A drone lands on two thin-walled aluminium skid tubes, 28 mm outside and 26.6 mm inside. One leg stands on the middle of each. Two M5 screws come down from the leg's foot through the tube's upper wall, 15 mm before and behind the middle, and end 2 mm above the tube's axis. They need something to hold on to inside.

Nothing may stand out below the skid, and the tube's lower wall must not be drilled. Resting on one end of a skid gives 49 N m at the leg, which is 1.6 kN of pull in one screw. The part goes in from the tube's end and stays for good. Wet grass and grit are normal. Make it light. 240 a year.

Threads in a 0.7 mm wall would strip, so the screws need a thick nut that also supports the tube. I turn a 46 mm length of 6061 bar to 26.4 mm, which leaves 0.1 mm all round for adhesive. Chamfered ends help it along the tube.

Metal is needed only above, where the threads are. A 17 mm hole therefore runs through lengthwise, set 3.5 mm below the centre. It leaves 8.2 mm of thread on top and 1.2 mm of wall below. With 1.6 kN of pull, 8.2 mm of M5 thread in this alloy is comfortable. The screws' tips end in the hollow and touch nothing.

The two M5 holes are 30 mm apart and go through the upper side only. The off-centre hole and the threads are made in one jig, so that the thick side always faces the screws. The surface stays bare for bonding.

The model, in build123d:

```python
"""Skid core. The tube's axis is y, with its middle at the origin; +x is up, toward the leg."""

from build123d import *

GLUE = 0.1
SKID_D = 28
SKID_WALL = 0.7
LEG_SCREW_Y = 11
TEE_SCREW_Y = 5
SKID_SCREW_Y = 15
SKID_CORE_D, SKID_CORE_L, CORE_HOLLOW, CORE_HOLLOW_X = SKID_D - 2 * (SKID_WALL + GLUE), 46, 17, -3.5
MIN_Z = (Align.CENTER, Align.CENTER, Align.MIN)
CUT = Mode.SUBTRACT
ALONG_Y = Plane(origin=(0, 0, 0), x_dir=(0, 0, 1), z_dir=(0, 1, 0))  # places are (z, x)


def rod(d, z0, z1, places=((0, 0),), plane=Plane.XY, mode=Mode.ADD):
    with Locations(*[plane.location * Pos(x, y, min(z0, z1)) for x, y in places]):
        Cylinder(d / 2, abs(z1 - z0), align=MIN_Z, mode=mode)


def hole(d, z0, z1, places=((0, 0),), plane=Plane.XY):
    rod(d, z0, z1, places, plane, CUT)


LEG_ROW, TEE_ROW, SKID_ROW = ([(-y, 0), (y, 0)] for y in (LEG_SCREW_Y, TEE_SCREW_Y, SKID_SCREW_Y))

with BuildPart() as core:
    rod(SKID_CORE_D, -SKID_CORE_L / 2, SKID_CORE_L / 2, plane=ALONG_Y)
    chamfer(core.edges().filter_by(GeomType.CIRCLE), 1)
    hole(CORE_HOLLOW, -SKID_CORE_L, SKID_CORE_L, [(0, CORE_HOLLOW_X)], ALONG_Y)
    hole(5, 0, SKID_D, SKID_ROW, Plane.YZ)

result = core.part
```
